Between the sample stage and the wall of our vacuum chamber we want a screen against radiated heat. The stage runs from -160 to 450 °C; the screen stands on a flange near room temperature.

The flange has a ledge, our datum, at the bottom of a 67 mm recess 12 mm deep. Three M2.5 threads lie in the ledge on a 28 mm radius, 120° apart, one of them directly opposite the leads. When the screen goes in from above, a 50 mm cooler already stands in the middle. The rest of the stage follows, up to 55 mm across, with its top 31 mm above the ledge.

Heater and sensor leads leave on one side. They need the space from 17 mm above the ledge upward, and 12.3 mm to either side of the middle. Probe holders sweep over the stage as low as 33.7 mm above the ledge. The screen carries only itself. We make 60 stations a year.

A screen works by facing the stage with a surface that reflects heat, so this is a thin polished cup of 304, which stands the hot side and gives off little gas in vacuum. Spinning needs only formers, which suits 60 a year.

The cup is 66 mm outside, 0.5 mm clear in the recess, and stands 5 mm off the widest part of the stage. At 32 mm high it ends 1 mm above the stage's top and 1.7 mm under the lowest probe holder.

The sheet is 0.5 mm. The floor has a 51 mm opening that drops over the cooler. Its bend has a 2 mm inside radius, which leaves just enough flat for 4.7 mm screw heads on the 28 mm radius; the three holes are 2.9 mm.

For the leads the wall is notched 30 mm wide, from 15 mm above the ledge to the rim. That clears them by 2 mm below and more at the sides.

The model, in OpenSCAD:

```openscad
// Radiation shield.

$fn = 96;

CLEAR_2_5 = 2.9;  // clearance hole for an M2.5 screw
HEAD_LEDGE_Z = -10;
COOLER_D = 50;
COOLER_T = 7;
COOLER_Z = -2;
HEATER_BLOCK_Z = COOLER_Z + COOLER_T;
SHIELD_D = 66;
SHIELD_T = 0.5;
SHIELD_H = 32;
SHIELD_R = 2;  // inside radius of the bend
SHIELD_BORE = COOLER_D + 1;
SHIELD_SCREW_R = 28;
NOTCH_W = 30;
NOTCH_Z = HEATER_BLOCK_Z - HEAD_LEDGE_Z;
eps = 0.01;

function arc(centre, r, from, to, steps = 24) =
    [for (k = [0:steps])
        let (a = from + (to - from) * k / steps)
        centre + r * [cos(a), sin(a)]];

// The section of the sheet: a flat floor, a bend and an upright wall.
module folded() {
    bend = [SHIELD_D / 2 - SHIELD_T - SHIELD_R, SHIELD_T + SHIELD_R];
    polygon(concat(
        [[SHIELD_BORE / 2, 0]],
        arc(bend, SHIELD_R + SHIELD_T, -90, 0),
        [[SHIELD_D / 2, SHIELD_H], [SHIELD_D / 2 - SHIELD_T, SHIELD_H]],
        arc(bend, SHIELD_R, 0, -90),
        [[SHIELD_BORE / 2, SHIELD_T]]
    ));
}

module shield() {
    difference() {
        rotate_extrude($fn = 192) folded();

        // screw holes
        for (k = [0:2])
            rotate([0, 0, 360 * k / 3])
                translate([SHIELD_SCREW_R, 0, -eps])
                    cylinder(d = CLEAR_2_5, h = SHIELD_T + 2 * eps);

        // heater and sensor leads
        translate([-SHIELD_D / 2 - 6, -NOTCH_W / 2, NOTCH_Z])
            cube([12, NOTCH_W, SHIELD_H]);
    }
}

shield();
```
